A short link in a toy's walking leg, which ties the leg's driven arm to a fixed pivot. The toy needs 800,000 of them a year, and children put them in.

- Fixed pivot: a pin 4.4 mm across, with 3.2 mm between its boss and its collar.
- Arm's pivot, 18.5 mm from there: a 3.4 mm peg with two lugs, 5 mm over all and 1.4 mm wide, and 3.2 mm between the arm's collar and the lugs.
- The lugs lie along the arm, which stays between 42° and 86° from this link in walking.
- Worst load: a pull of about 20 N, when someone holds the foot while the motor pushes.
- It rocks about 41°, dry, with little friction.
- It must not matter which face is outward or on which side of the toy it goes.

To make it fit either way round, the link is the same on both faces. Its two eyes are 3 mm thick, which leaves 0.2 mm of end play at each pivot, and the web between them is 1.8 mm thick, centred.

The fixed end has a 4.6 mm hole in an 8.4 mm eye. The other eye is a keyhole: 3.6 mm with two notches, 5.4 mm over all, in line with the link. It goes over the lugs when arm and link are in line, and walking never brings them nearer than 42°. So it needs no clip.

The 20 N pull gives 20 / (1.8 x 5.6) = 2 N/mm² in the web, so moulding sets the thickness, not strength. ABS is cheap and slides well enough dry at this speed. The mould parts in the middle plane, and both halves are alike but for the gate.

The part in FreeCAD (millimetres):

```python
"""Lower rocker."""

import FreeCAD as App
import Part
from FreeCAD import Vector

PLAY = 0.2
FINE_LEAD = 0.15  # lead-in chamfers
EDGE_R = 0.4  # on edges that a hand meets
LOWER_LENGTH = 18.5
EYE_T = 3
PEG_D = 3.4
NOTCH_SPAN, NOTCH_W = 5.4, 1.8
EYE_D, BIG_EYE_D = 7.4, 8.4
LOWER_WIDTH, LOWER_WEB = 5.6, 1.8
JOURNAL_D = 4.4


def bore(d, z0, z1, lead):
    """The room of a short hole with a lead-in at both mouths."""
    r = d / 2
    low = Part.makeCone(r + lead, r, lead, Vector(0, 0, z0))
    middle = Part.makeCylinder(r, z1 - z0 - 2 * lead, Vector(0, 0, z0 + lead))
    high = Part.makeCone(r, r + lead, lead, Vector(0, 0, z1 - lead))
    return low.multiFuse([middle, high]).removeSplitter()


def keyhole(z0, z1):
    """The room of an eye with its two notches along x."""
    notches = Part.makeBox(NOTCH_SPAN, NOTCH_W, z1 - z0, Vector(-NOTCH_SPAN / 2, -NOTCH_W / 2, z0))
    upright = [e for e in notches.Edges if e.BoundBox.ZLength > (z1 - z0) / 2]
    notches = notches.makeFillet(EDGE_R, upright)
    return bore(PEG_D + PLAY, z0, z1, FINE_LEAD).fuse(notches).removeSplitter()


web = Part.makeBox(LOWER_LENGTH, LOWER_WIDTH, LOWER_WEB, Vector(0, -LOWER_WIDTH / 2, -LOWER_WEB / 2))
web = web.makeFillet(EDGE_R, [e for e in web.Edges if e.BoundBox.XLength > LOWER_LENGTH / 2])

big_eye = Part.makeCylinder(BIG_EYE_D / 2, EYE_T, Vector(0, 0, -EYE_T / 2))
eye = Part.makeCylinder(EYE_D / 2, EYE_T, Vector(LOWER_LENGTH, 0, -EYE_T / 2))
rocker = web.multiFuse([big_eye, eye]).removeSplitter()

rocker = rocker.cut(bore(JOURNAL_D + PLAY, -EYE_T / 2, EYE_T / 2, FINE_LEAD))
rocker = rocker.cut(keyhole(-EYE_T / 2, EYE_T / 2).translated(Vector(LOWER_LENGTH, 0, 0)))

result = rocker.removeSplitter()
Part.show(result)
```
